Design the floor of an indoor camera turntable, 20,000 a year, which fixes it to an arm by a central 1/4-20 UNC screw and, for heavy cameras, four M4 screws on a 50 mm square, and carries 69 N with a 3.8 N m tipping moment. From the centre of its underside, it enters a drum of 111.4 mm bore whose foot is at z = 5 and which has an inside flat about 22 mm wide, 54.5 mm out at 198°; it meets the drum's four screw bosses at z = 50, radius 46, at 45° to the x axis, which take 2.9 mm tapping screws with 5.5 mm heads. A mains circuit board lies at z = 15 and needs support against plugging at (−49.5, −7) and (−49.5, 10) and in 3.2 mm holes at (−26, −15.5) and (−20.5, 39.5); a motor's strap, 7.4 mm wide, hangs over the middle down to z = 11, and no mounting screw may reach live parts.

Threads that are used again and again need metal, and live parts above them need a closed roof. I mould flame-retardant ABS round five blind brass inserts. They are hexagonal with a waist, so they neither turn nor pull out, and 1.6 mm of plastic covers each.

The M4 threads lie on the same diagonals as the drum's bosses, so the load path is short: the moment puts at most 3830 / 71 = 54 N on a screw, then goes into a post beside it. Posts are cored from below to 6.4 mm, which keeps their walls thin and lets the screws in; a 2 mm floor at the top takes the screw heads.

A pair of 1.8 mm ribs, reaching 12 mm above the underside, runs from the centre to each post. They drop to 10 mm under the motor. Inside corners at the floor are rounded by 0.9 mm where the load turns. Two slim rests and two pegs hold the board at 15 mm. A 23 mm notch in the rim fits the drum's flat, so the base goes in one way only.

The part in FreeCAD (millimetres):

```python
"""Base."""

import FreeCAD as App
import Part
from FreeCAD import Vector
from math import atan2, cos, degrees, hypot, radians, sin, tan

DRAFT = 0.7  # on ribs, bosses and bores
SLOPE = tan(radians(DRAFT))
LEAD_IN = 0.4
RIB = 1.3
WALL_FILLET = 0.9
SCREW_HOLE = 3.3
BOSS_D = 6.4
DRUM_Z = 5
SEAT_H = 65  # top of the drum's screw bosses, above its foot
TIE_R, TIE_COUNT, TIE_ANGLE, TIE_BOSS_H = 46, 4, 45, 20  # the drum's screw bosses
SOCKET_ANGLE = 198
SOCKET_SEAT_R = 56.5
SOCKET_WALL = 2.1
BASE_R, BASE_H, BASE_WALL = 55.5, 9, 1.8
BASE_NOTCH = 23  # clocks the base on the drum's flat
POST_D, POST_BORE, POST_FLOOR = 9, 6.4, 2
BASE_FLOOR, BEAM_SPAN, BEAM_T, BEAM_H, BEAM_LOW, BEAM_LOW_R = 1.8, 7.6, 1.8, 12, 10, 16  # a pair of ribs to each post, lower under the motor
INSERT = (9.5, 8.4, 6.35, 7.4)  # blind 1/4-20 UNC mounting insert: across flats, length, thread and its depth
FIXING_INSERT, FIXING_SPAN = (6, 7, 4, 6), 50  # four blind M4 inserts on a square keep the base from turning and take a heavy camera's moment
INSERT_WAIST = (0.5, 2)
INSERT_BOSS_D, FIXING_BOSS_D, INSERT_ROOF = 15, 10, 1.6  # the roofs keep the mounting bolts from the mains parts
BOARD_RESTS, BOARD_PEGS, BOARD_PEG_H = [(-49.5, -7), (-49.5, 10)], [(-26, -15.5), (-20.5, 39.5)], 4  # take the push on the terminal
BOARD_Z = 15
BOARD_HOLE = 3.2
DECK_Z = DRUM_Z + SEAT_H
POST_TOP = DECK_Z - TIE_BOSS_H

ORIGIN = Vector(0, 0, 0)
Z_AXIS = Vector(0, 0, 1)


def turned(point, angle):
    a = radians(angle)
    return (point[0] * cos(a) - point[1] * sin(a), point[0] * sin(a) + point[1] * cos(a))


def ring_of(radius, count, start=0):
    return [turned((radius, 0), start + 360 * i / count) for i in range(count)]


def row_of(count, pitch):
    return [(i - (count - 1) / 2) * pitch for i in range(count)]


TIES = ring_of(TIE_R, TIE_COUNT, TIE_ANGLE)
FIXINGS = [(x, y) for x in row_of(2, FIXING_SPAN) for y in row_of(2, FIXING_SPAN)]


def rounded(corners):
    """A closed outline in XZ through corners (x, z) or (x, z, radius); the last corner is sharp."""
    points = [Vector(c[0], 0, c[1]) for c in corners]
    edges = []
    last = points[-1]
    for i, corner in enumerate(corners):
        p = points[i]
        if len(corner) == 3:
            radius = corner[2]
            a = (points[i - 1] - p).normalize()
            b = (points[(i + 1) % len(points)] - p).normalize()
            half = a.getAngle(b) / 2
            start = p + a * (radius / tan(half))
            end = p + b * (radius / tan(half))
            middle = p + (a + b).normalize() * (radius / sin(half) - radius)
            edges.append(Part.LineSegment(last, start).toShape())
            edges.append(Part.Arc(start, middle, end).toShape())
            last = end
        else:
            edges.append(Part.LineSegment(last, p).toShape())
            last = p
    return Part.Face(Part.Wire(edges))


def revolved(corners, seam):
    """The outline revolved about Z, with its seam at the given angle."""
    solid = rounded(corners).revolve(ORIGIN, Z_AXIS, 360)
    if solid.Volume < 0:
        solid.reverse()
    solid.rotate(ORIGIN, Z_AXIS, seam)
    return solid


def boss(places, z, diameter, height, seam=None):
    """Drafted round bosses or cored holes from level z, upward or (negative height) downward.

    seam is the angle of the cone's seam from the radial direction, to hide it in a rib."""
    h = abs(height)
    direction = Vector(0, 0, 1 if height > 0 else -1)
    cones = []
    for x, y in places:
        cone = Part.makeCone(diameter / 2, diameter / 2 - h * SLOPE, h, Vector(x, y, z), direction)
        if seam is not None:
            cone.rotate(Vector(x, y, 0), Z_AXIS, degrees(atan2(y, x)) + seam)
        cones.append(cone)
    return cones


def ribs(count, start, inner, outer, z, height, width=RIB, offset=0):
    """Drafted radial ribs from level z upward, set sideways by offset."""
    d = height * SLOPE
    w = width / 2
    shapes = []
    for i in range(count):
        rib = Part.makeWedge(inner, 0, -w, -w + d, inner + d, outer, height, w, w - d, outer - d)
        rib.rotate(ORIGIN, Vector(1, 0, 0), 90)
        rib.translate(Vector(0, offset, z))
        rib.rotate(ORIGIN, Z_AXIS, start + 360 * i / count)
        shapes.append(rib)
    return shapes


def floors(part, z):
    """The level faces at z, on which ribs, bosses and walls stand; the largest comes last."""
    faces = [f for f in part.Faces
             if isinstance(f.Surface, Part.Plane) and abs(f.Surface.Axis.z) > 0.9999 and abs(f.CenterOfMass.z - z) < 0.01]
    return sorted(faces, key=lambda f: f.Area)


def insert_body(across_flats, length):
    """A hexagon with a waist: moulded in, it can neither turn nor pull out."""
    depth, waist = INSERT_WAIST
    corners = [Vector(x, y, 0) for x, y in ring_of(across_flats / 2 / cos(radians(30)), 6, 15)]
    body = Part.Face(Part.makePolygon(corners + corners[:1])).extrude(Vector(0, 0, length))
    foot = Vector(0, 0, (length - waist) / 2)
    groove = Part.makeCylinder(across_flats, waist, foot).cut(Part.makeCylinder(across_flats / 2 - depth, waist, foot))
    return body.cut(groove)


def base_moulding():
    """The base with the room of its inserts filled."""
    inner_r = BASE_R - BASE_WALL
    post_h = POST_TOP - POST_FLOOR
    flat_r = SOCKET_SEAT_R - SOCKET_WALL

    # The seams lie in the notch and under a rib
    base = revolved([(0, 0), (BASE_R - DRUM_Z * SLOPE, 0, 1), (BASE_R, DRUM_Z), (BASE_R - 0.15, BASE_H - LEAD_IN),
                     (BASE_R - 0.15 - LEAD_IN, BASE_H), (0, BASE_H)], SOCKET_ANGLE)
    room = revolved([(0, BASE_FLOOR), (inner_r - BASE_H * SLOPE, BASE_FLOOR, 0.8), (inner_r, BASE_H), (0, BASE_H)], TIE_ANGLE)
    base = base.cut(room)

    outlines = []
    for z, d in ((DRUM_Z, 0), (DRUM_Z + BASE_H, BASE_H * SLOPE)):
        x, y = 2 * BASE_WALL + d, BASE_NOTCH / 2 + d
        outlines.append(Part.makePolygon([Vector(flat_r - x, -y, z), Vector(flat_r + x, -y, z), Vector(flat_r + x, y, z),
                                          Vector(flat_r - x, y, z), Vector(flat_r - x, -y, z)]))
    notch = Part.makeLoft(outlines, True, True)
    notch.rotate(ORIGIN, Z_AXIS, SOCKET_ANGLE)
    base = base.cut(notch)

    low = Part.makeCone(BEAM_LOW_R, BEAM_LOW_R + 2 * (BEAM_H - BEAM_LOW), BEAM_H - BEAM_LOW, Vector(0, 0, BEAM_LOW))
    beams = []
    for offset in row_of(2, BEAM_SPAN):
        for beam in ribs(TIE_COUNT, TIE_ANGLE, BEAM_SPAN / 2, TIE_R, BASE_FLOOR, BEAM_H - BASE_FLOOR, BEAM_T, offset):
            beams.append(beam.cut(low))

    parts = beams
    parts += boss([(0, 0)], BASE_FLOOR, INSERT_BOSS_D, INSERT[1] + INSERT_ROOF - BASE_FLOOR, 15)
    parts += boss(FIXINGS, BASE_FLOOR, FIXING_BOSS_D, FIXING_INSERT[1] + INSERT_ROOF - BASE_FLOOR, 0)
    parts += ribs(TIE_COUNT, TIE_ANGLE, hypot(*FIXINGS[0]), TIE_R, BASE_FLOOR, FIXING_INSERT[1] + INSERT_ROOF - BASE_FLOOR, BEAM_SPAN)
    parts += boss(TIES, BASE_FLOOR, POST_D + 2 * POST_TOP * SLOPE, POST_TOP - BASE_FLOOR, 180)
    parts += boss(BOARD_RESTS, BASE_FLOOR, 2 * RIB, BOARD_Z - BASE_FLOOR)
    base = base.fuse(parts).removeSplitter()

    floor = floors(base, BASE_FLOOR)[-1]
    outer_wire = floor.OuterWire
    base = base.makeFillet(WALL_FILLET, [e for w in floor.Wires if not w.isSame(outer_wire) for e in w.Edges])
    pockets = floors(base, BASE_FLOOR)[:-1]
    base = base.makeFillet(WALL_FILLET, [e for f in pockets for e in f.Edges if isinstance(e.Curve, Part.Line)])  # between the ribs of each pair

    parts = boss(BOARD_PEGS, BASE_FLOOR, BOSS_D, BOARD_Z - BASE_FLOOR)
    parts += ribs(TIE_COUNT, TIE_ANGLE, TIE_R, inner_r + 0.5, BASE_FLOOR, BASE_H - BASE_FLOOR - 0.5)
    parts += boss(BOARD_PEGS, BOARD_Z, BOARD_HOLE - 0.2, BOARD_PEG_H / 2)
    for x, y in BOARD_PEGS:
        parts.append(Part.makeCone((BOARD_HOLE - 0.2 - BOARD_PEG_H * SLOPE) / 2, 0.6, BOARD_PEG_H / 2,
                                   Vector(x, y, BOARD_Z + BOARD_PEG_H / 2)))
    base = base.fuse(parts)

    holes = boss(TIES, 0, POST_BORE + 2 * post_h * SLOPE, post_h)
    holes += boss(TIES, POST_TOP, SCREW_HOLE, -POST_FLOOR)
    holes += boss(BOARD_PEGS, 0, BOSS_D / 2, BOARD_Z - BASE_FLOOR)
    return base.cut(holes)


inserts = [insert_body(*INSERT[:2])]
for x, y in FIXINGS:
    inserts.append(insert_body(*FIXING_INSERT[:2]).translated(Vector(x, y, 0)))

result = base_moulding().cut(inserts)
Part.show(result)
```
